- Purpose: join two rigid links of a hand-held folding chain so that they fold from flat to 100 degrees, with no play and no pin.
- Everything is measured from the fold axis. Each link has a pair of M2 screws 18.5 mm from it, 13 mm apart.
- Each link is a plate and a block, 30 mm wide, that clamp whatever lies between them. Their edges stop 2.25 mm from the axis.
- The next hinge along the chain is held by the same screws.
- An air pouch is heat-sealed to the inner side.
- Pull: up to 150 N in a hard grip.
- Ten balls a year need 80.

Since a pouch must be heat-sealed to it, the hinge is TPU-coated nylon, 0.3 mm thick. It is cut by laser, which needs no die for 80 pieces.

The strip is 29.6 mm wide and stays 0.2 mm inside the links' sides. It runs 5 mm past the screws at each end, so it laps the next hinge's strip by 10 mm and one pair of screws holds both.

Four square eyes of 2.2 mm let the 2 mm screws through, with edges along the weave. Between them and the sides 25.2 mm of fabric remain: 150 N is 6 N/mm.

Laid flat, 4.5 mm of fabric may be bare in the gap. Folded by 70 degrees it takes an easy bend of 3.5 mm inside radius.

With its eyes still 18.5 mm from the axis when folded, the strip would have 5.04 mm of fabric in the gap. Unrolled, its pairs of eyes would lie 37.54 mm apart, but the screws of two flat links lie 37 mm apart, so the hinge would have 0.54 mm of play. The model is folded, so it has each pair of eyes and each end 0.27 mm closer to the bend. Unrolled along its middle line, it gives the laser's flat outline: 47 mm long, with the pairs of eyes 37 mm apart. Folded by 70 degrees, the strip draws each link 0.27 mm closer to the bend than a fixed axis would.

The model, in OpenSCAD:

```openscad
// Knuckle hinge.

$fn = 96;

PITCH = 37;  // hinge to hinge
FOLDS = [8, 70, 24, 70, 8];  // J1 (top) to J5 as drawn; 0 is flat, and they add up to 180
FABRIC_Z = 1;  // a bending strip turns about a line this far inside it
LINK_W = 30;
PLATE_T = 4;
SCREW_PITCH = 13;
PLY = 0.3;  // TPU-coated nylon
STRIP_W = LINK_W - 0.4;
STRIP_LAP = 5;  // a strip runs this far past the screws of a link or a hub
EYE_W = 2.2;  // a screw passes through a square eye, whose edges follow the weave
KNUCKLE_BEND = 3.5;

fold = FOLDS[1];
layer = FABRIC_Z - PLY / 2;
bend_r = KNUCKLE_BEND + PLY / 2;

// A folded strip draws each link this much closer to its bend; unrolled, its pairs of eyes lie PITCH apart
draw_in = layer * tan(fold / 2) - bend_r * (tan(fold / 2) - fold / 2 * PI / 180);
before = PITCH / 2 - draw_in;  // from the axis to each pair of eyes, along the folded links
reach = before + STRIP_LAP;

function spot(x, z) = [x * cos(fold) + z * sin(fold), z * cos(fold) - x * sin(fold)];

// One face of the strip, seen from the side, with the hinge's axis as origin; d is its distance from mid-ply
function face_line(d) =
    let (
        centre = [(layer - bend_r) * tan(fold / 2), layer - bend_r],
        steps = ceil($fn * fold / 360)
    )
    concat(
        [[-reach, layer + d]],
        [for (i = [0 : steps])
            let (a = 90 - fold * i / steps)
            centre + (bend_r + d) * [cos(a), sin(a)]],
        [spot(reach, layer + d)]
    );

function reversed(points) = [for (i = [len(points) - 1 : -1 : 0]) points[i]];

module strip() {
    rotate([90, 0, 0])
        linear_extrude(height = STRIP_W, center = true)
            polygon(concat(face_line(PLY / 2), reversed(face_line(-PLY / 2))));
}

module eyes() {
    for (side = [-1, 1])
        translate([0, side * SCREW_PITCH / 2, 0])
            cube([EYE_W, EYE_W, PLATE_T], center = true);
}

difference() {
    strip();
    translate([-before, 0, 0]) eyes();
    rotate([0, fold, 0]) translate([before, 0, 0]) eyes();
}
```
